A short link connects the tilting camera holder of a quadcopter to the cranks that lock its angle. Both joints turn while the tilt is set by hand, and are then clamped by their screws.

From the camera-side screw axis, in the link's middle plane:

- Camera side: an M3 x 10 screw comes through two 0.5 mm washers and a 4 mm nylon lug, which lies against one face of the link. There is no room for a nut.
- The holder's back wall is 4.8 mm from this axis, and the link swings beside it.
- Crank side: an M3 screw, 22 mm away, between two cranks whose inner faces are 3 mm apart when clamped.
- Pull or push up to 90 N, which acts 3.5 mm to the side of the middle plane at the lug.
- No play once clamped.
- Quantity: 200 a year.

The cranks set the thickness at 3 mm. Each end is an eye of 4 mm radius, which turns past the holder's wall with 0.8 mm to spare. Hollow flanks join the eyes and narrow to 4.8 mm.

The force comes in beside the link, so bending counts more than pull. At the narrowest place, 90 x 3.5 = 315 N mm on 7.25 mm³ gives 43 MPa, and the direct pull adds 6 MPa. 7075-T6 carries that easily, and it also gives a strong thread in so thin a piece.

The camera end is tapped M3 right through, which does without a nut: 5 mm of screw is left for 3 mm of thread. The crank end is reamed to 3.05 mm, snug on its screw, so the joint hardly shifts before it is clamped. It is milled from plate, with both holes made from the same side.

The model, in OpenSCAD:

```openscad
// Link. The origin is on the camera-side screw axis, in the face away from the lug; the middle plane is at z = 1.5.

$fn = 96;

link_t = 3;
link_l = 22;
link_eye = 4;
link_flank = 35;
pivot_hole = 3.05;  // snug on the M3 screw at the crank end, which clamps that joint once the tilt is set
eps = 0.01;

// The point ra from a and rb from b, to the left of the line from a to b.
function meeting(a, ra, b, rb) =
    let (
        d = norm(b - a),
        way = (b - a) / d,
        along = (ra^2 - rb^2 + d^2) / (2 * d)
    )
    a + way * along + [-way.y, way.x] * sqrt(ra^2 - along^2);

// Points on an arc about c, without its last point.
function arc(c, r, from, to, n = $fn / 4) =
    [for (i = [0 : n - 1])
        let (t = from + (to - from) * i / n)
        c + r * [cos(t), sin(t)]];

// Two eyes joined by hollow flanks.
module bone(r0, r1, length, flank) {
    hollow = meeting([0, 0], r0 + flank, [length, 0], r1 + flank);
    a = atan2(hollow.y, hollow.x);
    b = atan2(hollow.y, hollow.x - length);
    upper = concat(
        arc([0, 0], r0, 180, a),
        arc(hollow, flank, a + 180, b + 180),
        arc([length, 0], r1, b, 0)
    );
    polygon(concat(
        upper,
        [[length + r1, 0]],
        [for (i = [len(upper) - 1 : -1 : 1]) [upper[i].x, -upper[i].y]]
    ));
}

difference() {
    linear_extrude(link_t)
        bone(link_eye, link_eye, link_l, link_flank);
    translate([0, 0, -eps])
        cylinder(r = 1.5, h = link_t + 2 * eps);  // M3, for the cradle's screw
    translate([link_l, 0, -eps])
        cylinder(d = pivot_hole, h = link_t + 2 * eps);
}
```
